- Door over the two AA cells of a toy's remote control. It opens only with a screwdriver, and its screw must stay with it.
- Datum: the outer face, z = 0, z inward; centre line x = 0; y to the front.
- Recess in the housing: 29.8 wide, y -38 to 35.2, 1.5 deep, corners 3.5. Round the screw it deepens to 3.7, over 8.4 x 10, from y 24.8 to 34.8.
- At the tail a fixed lug, 6 wide and 1.4 thick, flush outside, reaches 1.6 into the recess. Behind it is free room, 7.2 wide, which goes on to y -33.4.
- Screw: M2.5 x 8 at (0, 29), head 5 x 2.1, only its last 3 mm threaded, with a 1.9 waist for a washer 0.5 thick. The insert starts at z 7.5. Between recess and insert the housing leaves room for the washer, 4.6 across, and the thread to slide 1.8 forward with the door.
- Cells lie along y on a floor at z 17, up to 14.5 across. They must not rattle much.
- Yearly need: 200,000.

One screw is enough if the other end hooks in. At the tail a notch clears the lug, and a tab 5.2 mm wide and 1.2 mm thick slides 1.3 mm behind it. The plate stops at y 33.5, 1.7 mm short of the recess's end. The tab's foot, at y -35, meets the end of its room after 1.6 mm, and 1.3 mm is enough to free it.

The plate is ABS, moulded 1.5 mm thick to lie flush. It is 29 mm wide, 0.8 less than the recess, so it drops in easily.

A 1.5 mm plate can't hide a 2.1 mm screw head. I sink a cup there: 8 mm outside, reaching z 3.7, with a 1.3 mm floor. The head then lies 0.3 mm below the surface, and the thread reaches z 10.4, 2.9 mm into the insert. The 2.7 mm hole lets the thread through; the washer on the waist then keeps the screw in.

Two low cross ribs inside end 14.55 mm from the cell floor, so the thickest cell has 0.05 mm of play.

CAD program (build123d, mm):

```python
"""Handset cover."""

import math
from build123d import *

CUT = Mode.SUBTRACT
XY = Plane.XY


def rect(u0, u1, v0, v1, r=0):
    return [(u0, v0, r), (u1, v0, r), (u1, v1, r), (u0, v1, r)]


def tan(angle):
    return math.tan(math.radians(angle))


WALL = 1.5
RIB = 1.2
DRAFT = 0.6
CELL_ROOM = 14.55
CELL_PITCH = 14.7
BAY_DEEP = 17
HANDSET_BAY = Plane((0, -4.3, BAY_DEEP), x_dir=(0, 1, 0), z_dir=(0, 0, -1))
HANDSET_COVER_ENDS, HANDSET_COVER_SCREW, COVER_CUP, CUP_FLOOR = (-38, 33.5), (0, 29), 3.7, 1.3
HANDSET_CATCH = Plane((0, HANDSET_COVER_ENDS[0], 0), x_dir=(1, 0, 0), z_dir=(0, 0, -1))


def outline(points, grow=0):
    """A flat face through corners (u, v, radius), grown all round."""
    corners = [(Vector(p[0], p[1]), p[2] if len(p) > 2 else 0) for p in points]
    if sum(a.cross(b).Z for (a, _), (b, _) in zip(corners, corners[1:] + corners[:1])) < 0:
        corners.reverse()
    bends = []
    for k, (p, r) in enumerate(corners):
        a, b = (p - corners[k - 1][0]).normalized(), (corners[(k + 1) % len(corners)][0] - p).normalized()
        half = math.atan2(a.cross(b).Z, a.dot(b)) / 2
        out = Vector((a + b).Y, -(a + b).X).normalized()
        p, r = p + out * grow / math.cos(half), max(r + math.copysign(1, half) * grow, 0) if r else 0
        reach = r * abs(math.tan(half))
        bends.append((p - a * reach, p - out * math.copysign(r / math.cos(half) - r, half), p + b * reach))
    edges = []
    for (start, middle, end), following in zip(bends, bends[1:] + bends[:1]):
        if (end - start).length > 1e-4:
            edges.append(Edge.make_three_point_arc(start, middle, end))
        if (following[0] - end).length > 1e-4:
            edges.append(Edge.make_line(end, following[0]))
    return Face(Wire(edges))


def prism(plane, points, start, end, draft=0, grow=0):
    """An outline extruded from depth start to depth end; it widens on the way by draft."""
    if draft > 0:
        start, end, grow = end, start, grow + abs(end - start) * tan(draft)
    way, length = math.copysign(1, end - start), abs(end - start)
    face = outline([(way * p[0], *p[1:]) for p in points], grow)
    solid = Solid.extrude_taper(face, (0, 0, length), abs(draft)) if draft else Solid.extrude(face, (0, 0, length))
    return Plane(plane.origin + plane.z_dir * start, plane.x_dir * way, plane.z_dir * way) * solid


def rod(plane, at, d, start, end, draft=0):
    """A round feature, d across at depth start; it widens toward depth end by draft."""
    way, length = math.copysign(1, end - start), abs(end - start)
    base = Plane(plane.from_local_coords((at[0], at[1], start)), plane.x_dir * 0.8 + plane.y_dir * 0.6, plane.z_dir * way)
    return Solid.make_cone(d / 2, d / 2 + length * tan(draft), length, base) if draft else Solid.make_cylinder(d / 2, length, base)


def around(at, w, h, r=0):
    return rect(at[0] - w / 2, at[0] + w / 2, at[1] - h / 2, at[1] + h / 2, r)


def cover_catch(catch):
    """On a cover: a notch for the lug, and the tab that slides under it."""
    add(prism(catch, rect(-3.3, 3.3, -1.8, 1), -WALL, 0), mode=CUT)
    add([prism(catch, rect(-2.6, 2.6, -3, -1.8), -WALL, -WALL - RIB), prism(catch, rect(-2.6, 2.6, -1.8, -0.3), -WALL, -WALL - RIB)])


tail, head = HANDSET_COVER_ENDS
with BuildPart() as cover:
    extrude(outline(rect(0.2 - CELL_PITCH, CELL_PITCH - 0.2, tail + 0.15, head, 3.4)), WALL)
    add(rod(XY, HANDSET_COVER_SCREW, 8, WALL, COVER_CUP, -DRAFT))
    add([rod(XY, HANDSET_COVER_SCREW, 5.4, COVER_CUP - CUP_FLOOR, 0, DRAFT), rod(XY, HANDSET_COVER_SCREW, 2.7, 0, 9)], mode=CUT)
    add([prism(HANDSET_BAY, around((u, 0), RIB, CELL_PITCH + 6), BAY_DEEP - WALL, CELL_ROOM) for u in (-15, 15)])  # hold the cells down
    cover_catch(HANDSET_CATCH)

result = cover.part
```
